Design the arm that joins the knob of a coffee grinder to its upright spindle.

- Spindle: a 5 mm square, its corners rounded to 6.7 mm across, standing 4 mm above a round seat of 11.5 mm.
- A locking tab, 1.5 mm thick, lies on the arm and shares the square. A cap nut clamps both, and must press on the tab without touching the square's end.
- The tab bends down beside the arm, starting 7.5 mm from the axis.
- Knob pin: a shoulder 10.5 mm across rests on the arm, with a 5.5 mm tenon below, to be riveted.
- Grinding takes 2.5 N m, with at most 25 N at the knob. The knob, 35 mm across, must sweep within a 300 mm circle.
- Loads: 5 N m on a jam; 40 N on the knob, sideways or straight down.
- 400 a year, without forging dies.

The knob's radius must lie between 100 mm, for the hand force, and about 132 mm, for the sweep. At 118.6 mm grinding takes 21 N, before friction.

The arm is a flat S, cut from 3 mm plate. With the tab this makes 4.5 mm on a 4 mm square, so the cap nut clamps before it meets the square. The width of 13 mm puts the edge 6.5 mm from the axis at the hub, clear of the tab's bend.

The hub decides the material. Beside the 5.05 mm square hole 7.95 mm of width is left, and 40 N straight down gives up to 398 MPa there. A jam presses the edges of the flats with about 250 MPa. Mild steel would yield, so the arm is C45, hardened and tempered to 28 HRC.

A 5.6 mm hole takes the pin's tenon. The arm is laser cut, the square finished to size, then hardened, tumbled and blackened.

CAD program (CadQuery, mm):

```python
"""Crank."""

import math

import cadquery as cq

CRANK_HOLE = 5.05
CRANK_W, CRANK_T, CRANK_END, CRANK_CORNER_R = 13, 3, 8, 1.5
CRANK_PATH = [(-CRANK_END, 0), (6, 0, 30), (41, -8, 28), (73, 51, 28), (112, 39)]  # centre line of the flat S, from behind the hub to the knob
TENON_HOLE = 5.6


def contour(corners, offset):
    """Points beside the rounded centre line: its ends, and the start and end of each arc."""
    points = [cq.Vector(*c[:2]) for c in corners]
    ways = [(b - a).normalized() for a, b in zip(points, points[1:])]
    sides = [cq.Vector(-w.y, w.x) * offset for w in ways]
    path = [points[0] + sides[0]]
    for i in range(1, len(points) - 1):
        setback = corners[i][2] * math.tan(ways[i - 1].getAngle(ways[i]) / 2)
        path.append(points[i] - ways[i - 1] * setback + sides[i - 1])
        path.append(points[i] + ways[i] * setback + sides[i])
    path.append(points[-1] + sides[-1])
    return path


def draw(sketch, path):
    """Lines and tangent arcs in turn, from the first point of the path."""
    for i, p in enumerate(path[1:], 1):
        if i % 2:
            sketch = sketch.lineTo(p.x, p.y)
        else:
            sketch = sketch.tangentArcPoint((p.x, p.y), relative=False)
    return sketch


KNOB_AT = cq.Vector(*CRANK_PATH[-1])

way = (KNOB_AT - cq.Vector(*CRANK_PATH[-2][:2])).normalized()
middle = [*CRANK_PATH[:-1], (KNOB_AT + way * CRANK_END).toTuple()[:2]]
left = contour(middle, CRANK_W / 2)
right = contour(middle, -CRANK_W / 2)[::-1]

blank = draw(cq.Workplane("XY").moveTo(left[0].x, left[0].y), left)
blank = draw(blank.lineTo(right[0].x, right[0].y), right).close()

crank = blank.extrude(CRANK_T)
crank = crank.faces("<X").edges("|Z").fillet(CRANK_CORNER_R)
crank = crank.faces(cq.selectors.DirectionMinMaxSelector(way)).edges("|Z").fillet(CRANK_CORNER_R)

holes = (
    cq.Workplane("XY")
    .rect(CRANK_HOLE, CRANK_HOLE)
    .moveTo(KNOB_AT.x, KNOB_AT.y)
    .circle(TENON_HOLE / 2)
    .extrude(CRANK_T)
)

result = crank.cut(holes)
```
